This is the left shoe of a free-standing doll that dances by being shaken: she weighs 0.8 N, and a spinning weight pushes her sideways with 1 to 2 N, forty to fifty-seven times a second. She must slide round on a table, rest steadily there when still, and stay up if she leans. Take the ankle's vertical axis and the table as datum. The leg ends 2 mm above the table in an oval 10.4 mm wide and 11.6 mm long, cemented in, with a notch on its inner side 2.3 mm wide and 1.7 mm high. The other shoe touches the table at a single point, 21 mm inward and 0.4 mm forward of this axis; its ankle is 23 mm away. As much mass as possible should sit down here. The shoe is black and in full view. Yearly need: 50,000.

Mass at the floor steadies her, so the shoe is die-cast zinc, lacquered black, 14 mm wide and 26.6 mm long.

With one contact under the other shoe, two here make three, and three always bear. I put two pips 4 mm inward of the axis, 6.8 mm ahead and 6 mm behind. They are only 0.3 mm high, so the sole's edge catches her soon after she tips.

The leg stands on two small pads at the front and back of the socket. They set its height at 2 mm and leave 0.35 mm below it for cement. A 2 mm key enters the ankle's notch, so the shoe goes on toe forward only. The socket has 0.05 mm of play a side at the bottom and opens slightly upward for draft. The toe would be the thickest lump of metal, so it is cored 2.9 mm deep from below, where nobody looks.

The model, in CadQuery:

```python
"""Shoe."""

import math
import cadquery as cq

SEAT_PLAY = 0.05
TORSO = [(33, 0, 15.5, 11, 2.6), (38, 0, 16.6, 12.7, 2.6), (46, 0, 17, 13.5, 2.6), (97, 0, 17, 13.5, 2.6), (104, 0, 16.8, 12.6, 2.6),
         (108, 0, 16.2, 11.3, 2.6), (111, 0, 14, 9.5, 2.4), (113, 0, 10.5, 8, 2.2), (115, 0, 7.2, 7, 2)]
HIP_Z = TORSO[0][0]
FOOT_X, HIP_X = 11.5, 8.5
LEG = [(2, 0, 5.2, 5.8, 2), (8, 0, 5.3, 5.9, 2), (13, -0.1, 5.4, 5.6, 2), (23, -1.3, 6.2, 6.3, 2), (HIP_Z, HIP_X - FOOT_X, 6.6, 6.8, 2)]
ANKLE_KEY, ANKLE_PAD = (2, 1.5), 3                                  # width and height of the key inside each ankle, width of the pads that the leg stands on
PIPS, PIP_HEIGHT, PIP_D, PIP_TIP_D = {1: [(-4, -6.8), (-4, 6)], -1: [(2, -0.4)]}, 0.3, 2.2, 0.8
SHOE = [(PIP_HEIGHT, -13.7, 11.9, 6.5), (0.9, -14.1, 12.2, 6.85), (1.6, -14.3, 12.3, 7), (3, -13.9, 11.7, 6.9), (4.6, -12.6, 10.4, 6.75), (5.6, -10.6, 9.2, 6.6), (6.1, -8, 8.2, 6.45)]
SHOE_FILLET = 0.35
TOE_CORE = (7.6, 4)
TOE_CORE_Y = -9.3


def even(rows, count, span=None):
    """Rows at even steps on curves through the given ones that never overshoot. Steps are measured in the first span columns."""
    steps = [math.dist(a[:span], b[:span]) for a, b in zip(rows, rows[1:])]
    rates = [[(v - u) / h for u, v in zip(a, b)] for a, b, h in zip(rows, rows[1:], steps)]
    slopes = [rates[0], *([2 * p * q / (p + q) if p * q > 0 else 0 for p, q in zip(a, b)] for a, b in zip(rates, rates[1:])), rates[-1]]
    out = []
    for i in range(count):
        s, k = i * sum(steps) / (count - 1), 0
        while k < len(steps) - 1 and s > steps[k]:
            s, k = s - steps[k], k + 1
        t, h = s / steps[k], steps[k]
        out.append(tuple((1 + 2 * t) * (1 - t) ** 2 * a + t * (1 - t) ** 2 * h * p + t * t * (3 - 2 * t) * b + t * t * (t - 1) * h * q
                         for a, b, p, q in zip(rows[k], rows[k + 1], slopes[k], slopes[k + 1])))
    return out


def polar(r, degrees):
    return r * math.cos(math.radians(degrees)), r * math.sin(math.radians(degrees))


def oval(a, b, n, degrees):
    """A point of an oval of fullness n (2 is an ellipse)."""
    c, s = polar(1, degrees)
    r = (abs(c) ** n + abs(s) ** n) ** (-1 / n)
    return a * r * c, b * r * s


def curve(points, closed=False):
    return cq.Edge.makeSpline([cq.Vector(*p) for p in points], periodic=closed, parameters=list(range(len(points) + closed)))


def rings(sections):
    """A smooth solid through closed rings of points."""
    return cq.Solid.makeLoft([cq.Wire.assembleEdges([curve(ring, True)]) for ring in sections])


def shoe_ring(z, toe, heel, half):
    return [(u * (1 - 0.05 * max(v, 0) / 12), (toe + heel) / 2 + v, z) for u, v in (oval(half, (heel - toe) / 2, 2.7, t + 90) for t in range(0, 360, 15))]


hand = 1

floor, _, a, b, _ = LEG[0]

# pads that the leg stands on
pads = (
    cq.Workplane("XY", origin=(0, 0, floor))
    .placeSketch(cq.Sketch().push([(0, b), (0, -b)]).rect(ANKLE_PAD, ANKLE_PAD).reset().vertices().fillet(0.5))
    .extrude(-1, taper=-45)
)

# key, so that it goes on toe forward only
key = (
    cq.Workplane("XY", origin=(-hand * a, 0, floor + ANKLE_KEY[1]))
    .placeSketch(cq.Sketch().rect(ANKLE_PAD, ANKLE_KEY[0]).vertices().fillet(0.5))
    .extrude(-ANKLE_KEY[1] - 1, taper=-4)
)

# of the ankle, with room under it for the cement
socket = (
    cq.Workplane("XY", origin=(0, 0, floor - SHOE_FILLET))
    .ellipse(a + SEAT_PLAY, b + SEAT_PLAY)
    .workplane(offset=6 + SHOE_FILLET)
    .ellipse(a + SEAT_PLAY + 0.12, b + SEAT_PLAY + 0.12)
    .loft()
    .faces("<Z").edges().fillet(SHOE_FILLET)
    .cut(pads)
    .cut(key)
)

# the toe is cored from below
hollow = (
    cq.Workplane("XY", origin=(0, TOE_CORE_Y, 0))
    .slot2D(*TOE_CORE)
    .extrude(3.2, taper=8)
    .faces(">Z").edges().fillet(2 * SHOE_FILLET)
)

pip = cq.Solid.makeCone(PIP_TIP_D / 2, PIP_D / 2, PIP_HEIGHT)
pips = cq.Workplane("XY").pushPoints(PIPS[hand]).eachpoint(lambda loc: pip.moved(loc))

casting = (
    cq.Workplane(obj=rings([shoe_ring(*row) for row in even(SHOE, 14)]))
    .cut(socket)
    .cut(hollow)
    .union(pips)
)

result = casting
```
